- Three of these run between the sun and the ring of a small gearbox, so 30,000 are needed a year.
- Sun: 36 teeth, module 0.6, 20°, at 16.2 mm centre distance. Ring: 72 teeth, same axis as the sun, tips at 42.2 mm bore.
- It turns on a fixed 4 mm pin through two pressed-in bushes, 5.52 mm outside and 4 long, one at each end.
- Hardened washers, 8 mm across, stand 12.2 mm apart and keep it in place endwise.
- Each mesh pushes with up to 257 N, so the bushes carry 514 N. Every tooth is bent one way by the sun and the other way by the ring.
- Up to 1,330 rpm on the pin, both directions, in grease.
- The output's backlash must stay under 15 arcmin. The gear is slid endwise into the ring at assembly.

Centre distance and module leave 18 teeth, just above the 17 at which a 20° hob starts to undercut. The gear is turned from 16MnCr5 bar, hobbed and case-hardened. Its bore is then ground true to the teeth, because run-out here goes straight into backlash.

It is 12 mm wide, which leaves 0.2 mm of float between the washers. With some 11 mm in mesh, root stress is 257 / (11 x 0.6 x 0.31) = 126 MPa, and it reverses twice a turn; a hard case over a tough core suits that. The 5.5 mm bore grips the bushes by 0.02 mm and leaves 1.9 mm of steel under the tooth roots.

Each tooth is thinned by only 0.015 mm to keep backlash small. Bevels on both tooth ends help it into the ring, and 0.3 mm chamfers in the bore lead in the bushes.

CAD program (CadQuery, mm):

```python
"""Planet gear."""

import math
import cadquery as cq

MODULE, PRESSURE_ANGLE = 0.6, 20
PLANET_TEETH = 18
PLANET_THINNING = 0.015
PLANET_W, TOOTH_CHAMFER = 12, 0.3
BUSH_D = 5.5


def polar(r, angle):
    return r * math.cos(math.radians(angle)), r * math.sin(math.radians(angle))


def turned(*points):
    """A profile of (radius, z) points, revolved about z."""
    return cq.Workplane("XZ").polyline(points).close().revolve(360, (0, 0, 0), (0, 1, 0))


def tooth_flank(teeth, foot_r, tip_r, thinning, steps=4):
    """An involute flank as (radius, degrees from the tooth's middle)."""
    pitch_r, alpha = MODULE * teeth / 2, math.radians(PRESSURE_ANGLE)
    base_r = pitch_r * math.cos(alpha)
    at_base = (math.pi * MODULE / 2 - thinning) / (2 * pitch_r) + math.tan(alpha) - alpha
    first, last = (math.sqrt(max((r / base_r) ** 2 - 1, 0)) for r in (foot_r, tip_r))
    rolls = [first + (last - first) * k / steps for k in range(steps + 1)]
    return [(base_r * math.hypot(1, t), math.degrees(at_base - t + math.atan(t))) for t in rolls]


def toothed_outline(teeth, flank, root_r):
    """Teeth with that flank, the first on +x, with round roots between them."""
    pitch = 360 / teeth
    (foot_r, foot), (tip_r, tip) = flank[0], flank[-1]
    outline = cq.Workplane("XY").moveTo(*polar(foot_r, -foot))
    for middle in (pitch * k for k in range(teeth)):
        outline = (
            outline
            .spline([polar(r, middle - a) for r, a in flank[1:]], includeCurrent=True)
            .threePointArc(polar(tip_r, middle), polar(tip_r, middle + tip))
            .spline([polar(r, middle + a) for r, a in flank[-2::-1]], includeCurrent=True)
            .threePointArc(polar(root_r, middle + pitch / 2), polar(foot_r, middle + pitch - foot))
        )
    return outline.close()


def tip_radius(teeth):
    return MODULE * (teeth / 2 + 1)


def spur_outline(teeth, thinning):
    root_r = MODULE * (teeth / 2 - 1.25)
    return toothed_outline(teeth, tooth_flank(teeth, root_r + 0.35 * MODULE, tip_radius(teeth), thinning), root_r)


bore, tip, c = BUSH_D / 2, tip_radius(PLANET_TEETH), TOOTH_CHAMFER
planet = spur_outline(PLANET_TEETH, PLANET_THINNING).extrude(PLANET_W)
for z, inward in ((0, 1), (PLANET_W, -1)):
    planet = planet.cut(turned((tip - c, z), (tip + c, z + 2 * c * inward), (tip + c, z)))
planet = planet.cut(
    turned((0, 0), (bore + c, 0), (bore, c), (bore, PLANET_W - c), (bore + c, PLANET_W), (0, PLANET_W))
)

result = planet
```
